A centrifuge's housing and its sheet metal bowl are tied to the floor by four of these, 12,000 a year. Measured up from the floor's top face, an M4 screw reaches 8 mm into the part from below; at 158.2 mm lies the underside of a bowl ear, 0.8 mm thick with a 4.5 mm hole, and directly above the ear an M4 brass insert, 8 mm deep, in the housing. The fitter first joins the part to bowl and housing with hand tools, then lowers all three onto the floor; the bowl's wall is 13 mm from the part's axis, and a pull on the lid stretches each front one with 101 N.

Each pillar must clamp the bowl's ear to the housing first and take a screw from below later. I turn it from 8 mm hexagon bar of free-cutting steel: the bar's own flats take a spanner, and only the ends are machined. Its corners stay more than 8 mm from the bowl's wall.

The shoulder stands 158.2 mm above the floor and presses the ear against the housing. Above it an 8 mm long M4 stud passes the 0.8 mm ear and enters the insert by 7.2 mm, so it can't bottom before the ear is tight. A relief 3 mm across and 1.5 mm long lets the shoulder seat flat. It is the weakest section, and 101 N gives it 101 / 7.1 = 14 MPa.

The lower end is tapped M4 for 11 mm, 3 mm more than the screw uses, with a deeper core hole for the tap.

CAD program (FreeCAD, mm):

```python
"""Pillar."""

import math

import FreeCAD as App
import Part
from FreeCAD import Vector

FLOOR = 15
BOWL_T = 0.8
BOWL_RIM = 176
HEX, STUD_L = 8, 8  # pillars
BASE_T = 2
BASE_TOP = FLOOR + BASE_T
PILLAR_L = BOWL_RIM - BOWL_T - BASE_TOP


def turned(*points):
    """A solid of revolution about z through (r, z)."""
    section = [Vector(r, 0, z) for r, z in points]
    face = Part.Face(Part.makePolygon(section + section[:1]))
    return face.revolve(Vector(0, 0, 0), Vector(0, 0, 1), 360)


def stud_end(z, shoulder=HEX):
    """Shoulder, thread relief and M4 stud, as rows for turned()."""
    return (shoulder, z), (1.5, z), (1.5, z + 1.5), (2, z + 1.5), (2, z + STUD_L - 0.5), (1.5, z + STUD_L), (0, z + STUD_L)


corner_r = HEX / 2 / math.cos(math.radians(30))
corners = [
    Vector(corner_r * math.cos(math.radians(a)), corner_r * math.sin(math.radians(a)), 0)
    for a in range(0, 360, 60)
]
pillar = Part.Face(Part.makePolygon(corners + corners[:1])).extrude(Vector(0, 0, PILLAR_L + STUD_L))
pillar = pillar.common(
    turned((0, 15), (1.65, 14), (1.65, 11), (2, 11), (2, 0), (HEX, 0), *stud_end(PILLAR_L))
)

result = pillar.removeSplitter()
Part.show(result)
```
